A soldering iron hangs from a horizontal 12 mm rod. It must slide along the rod and tilt a few degrees to be set, then stay put. The iron itself floats upward against a spring.

Measured from the rod's axis, forward and down:
- A 9 mm guide rail is screwed on at 18 forward, with M3 screws 43.5 and 63.5 down.
- Its sliding block, 29 long and 8 thick, lies from 20 to 28 forward and rests with its middle 52 down. It may rise 4, then must meet a stop.
- A 4 mm guide pin moves vertically with the iron, 32 forward. Its head comes down on this part at rod height, which is the lower stop. A spring round the pin fills the space from 8 to 30 down.
- A wall stands 17 behind the axis.
- The tip, 50 forward, is pushed up with 8 N.
- 120 a year.

Everything here lies in one side view, so the part is a single 6061 profile, 22 mm wide, milled from front and back.

A 12 mm bore takes the rod. A 3 mm slit opens it to the rear, and one M4 screw closes it. The push on the tip turns the clamp with 8 x 50 = 400 N mm. A squeeze of 1,000 N at a friction of 0.15 holds 2 x 0.15 x 1,000 x 6 = 1,800 N mm. The clamp ends 16 mm behind the axis, so it can tilt by about 5 degrees before it meets the wall.

A 10 mm thick leg carries the rail. Above the rail, a lug ends 33.5 mm down, exactly 4 mm over the resting block: that is the upper stop.

A nose 8 mm thick reaches forward with a 4.5 mm hole for the pin. Its top is the lower stop, and its underside is the spring's seat. A short tab stands above the bore.

CAD program (CadQuery, mm):

```python
"""Iron hanger.

Its slit clamp on the cross rod sets an iron's spacing, and trims its tilt by a few degrees.
"""

import cadquery as cq

CLEAR = {3: 3.4, 4: 4.5, 5: 5.5, 6: 6.6, 8: 9, 10: 11}  # clearance holes, ISO 273
ROD_D = 12
FLOAT = 4
SLIDE_FACE, SLIDE_Z, SLIDE_RAIL_HOLES = -18, -52, (-63.5, -43.5)  # MGN9C
GUIDE_Y = -32

stop = SLIDE_Z + 14.5 + FLOAT

hanger = (
    cq.Workplane("YZ")
    .polyline([(SLIDE_FACE, -92), (-8, -92), (-8, -12), (16, -12), (16, 12), (-6, 12), (-6, 32), (SLIDE_FACE, 32), (SLIDE_FACE, 0), (-38, 0), (-38, -8),
               (-27, -8), (-27, stop), (SLIDE_FACE, stop)])
    .close()
    .extrude(11, both=True)
)

rod_bore = cq.Workplane("YZ").circle(ROD_D / 2).extrude(11, both=True)
slit = cq.Workplane("XY").box(22, 16, 3).translate((0, 8, 0))
clamp_clearance = cq.Workplane("XY").center(0, 11).circle(CLEAR[4] / 2).extrude(12)
clamp_thread = cq.Workplane("XY").center(0, 11).circle(4 / 2).extrude(-12)
guide_hole = cq.Workplane("XY").center(0, GUIDE_Y).circle(CLEAR[4] / 2).extrude(-8)
rail_holes = (
    cq.Workplane("XZ", origin=(0, -8, 0))
    .pushPoints([(0, z) for z in SLIDE_RAIL_HOLES])
    .circle(3 / 2)
    .extrude(-8 - SLIDE_FACE)
)

result = (
    hanger
    .cut(rod_bore)
    .cut(slit)
    .cut(clamp_clearance)
    .cut(clamp_thread)
    .cut(guide_hole)
    .cut(rail_holes)
)
```
